- Body of an operator's button station on the side of a conveyor. A separate cover carries the buttons.
- Datum: the conveyor beam's vertical outer face, at mid-height. Two M6 threads lie there, 140 mm apart.
- Cover: 235 mm wide, 2 mm sheet. Its outer top slopes from 55 mm above the datum at the beam to 15 mm at 130 mm out. Its front drops to 70 mm below, and a lip turns back under the box.
- Two M4 screws come up through that lip, 108 mm out and 80 mm each side of the middle.
- One M16 cable gland from below.
- Hand force: 150 N down on the buttons. Only 24 V inside; the buttons are explosion-protected types with potted leads.
- Paint mist and solvent wipes; 40 a year.

The cover brings top and front, so the body needs only a back, two sides and a floor. I fold all four from one 2 mm mild steel blank, laser-cut and painted. Nothing is welded; a gap of about 3 mm stays along each side of the floor. Mist can get in, so the box relies on the buttons' own protection, and the joints inside between their leads and the one cable must be cast in resin.

It is 231 mm wide, so the cover overhangs it by 2 mm each side. The sides follow the cover's 17° slope, 3 mm below its outer surface. That leaves 1 mm under the sheet, so the cover seats on the floor and not on them. Under the 150 N the floor, a free cantilever 221 mm wide, would bend about 1.5 mm at the M4 screws; the cover therefore gives by about 1 mm, and then the sides stop it. The floor lies 68 mm below the datum, directly on the cover's lip.

Two 6.6 mm holes in the back take the beam screws. With 150 N pressed 90 mm out, the back bears on the beam about 60 mm below them, so the two screws share some 225 N.

The floor has holes for two pressed-in M4 nuts, since 2 mm of sheet is too thin for a thread, and a 16.4 mm hole for the gland.

The part in OpenSCAD (millimetres):

```openscad
// Button box.

$fn = 96;

eps = 0.01;
T = 2;              // sheet thickness
BEND = 2;           // inner bend radius
CLEAR_6 = 6.6;      // ISO 273 clearance hole
CLINCH_4 = 5.4;     // hole for a self-clinching nut

BOX_L = 235;
BOX_OUT = 130;
BOX_FIXING = 70;
// from the beam's middle
BOX_LOW = -70;
BOX_BROW = 15;
BOX_HIGH = 55;
BOX_SLOPE = atan2(BOX_HIGH - BOX_BROW, BOX_OUT);
BOX_LID_SCREWS = [for (y = [-80, 80]) [22 - BOX_OUT, y]];

half = BOX_L / 2 - 2;

// Sheet just inside the outline of the children, with bent corners.
module folded() {
    difference() {
        offset(r = BEND + T) offset(delta = -BEND - T) children();
        offset(r = BEND) offset(delta = -BEND - T) children();
    }
}

// Back and both sides.
module walls() {
    translate([0, 0, BOX_LOW + 7])
        linear_extrude(BOX_HIGH - BOX_LOW - 7)
            intersection() {
                folded()
                    translate([-2 * BOX_OUT, -half])
                        square([2 * BOX_OUT, 2 * half]);
                translate([3 - BOX_OUT, -BOX_L / 2])
                    square([BOX_OUT, BOX_L]);
            }
}

// Floor, turned up against the back.
module base() {
    rotate([90, 0, 0])
        linear_extrude(2 * (half - 5), center = true)
            intersection() {
                folded()
                    translate([-2 * BOX_OUT, BOX_LOW + 2])
                        square(2 * BOX_OUT);
                translate([6 - BOX_OUT, BOX_LOW + 1])
                    square([BOX_OUT, -BOX_LOW - 1]);
            }
}

module floor_hole(d) {
    translate([0, 0, BOX_LOW])
        cylinder(d = d, h = 4 + eps);
}

difference() {
    union() {
        walls();
        base();
    }

    // sloping top
    translate([-BOX_OUT / 2, 0, (BOX_BROW + BOX_HIGH) / 2])
        rotate([0, -BOX_SLOPE, 0])
            translate([-200, -200, -3])
                cube([400, 400, 103]);
    translate([-10, -200, BOX_HIGH - 10])
        cube([11, 400, 110 - BOX_HIGH]);

    // fixing holes in the back
    for (y = [-BOX_FIXING, BOX_FIXING])
        translate([-T - eps, y, 0])
            rotate([0, 90, 0])
                cylinder(d = CLEAR_6, h = T + 2 * eps);

    // lid screws and cable hole in the floor
    for (p = BOX_LID_SCREWS)
        translate(p) floor_hole(CLINCH_4);
    translate([-45, 0]) floor_hole(16.4);
}
```
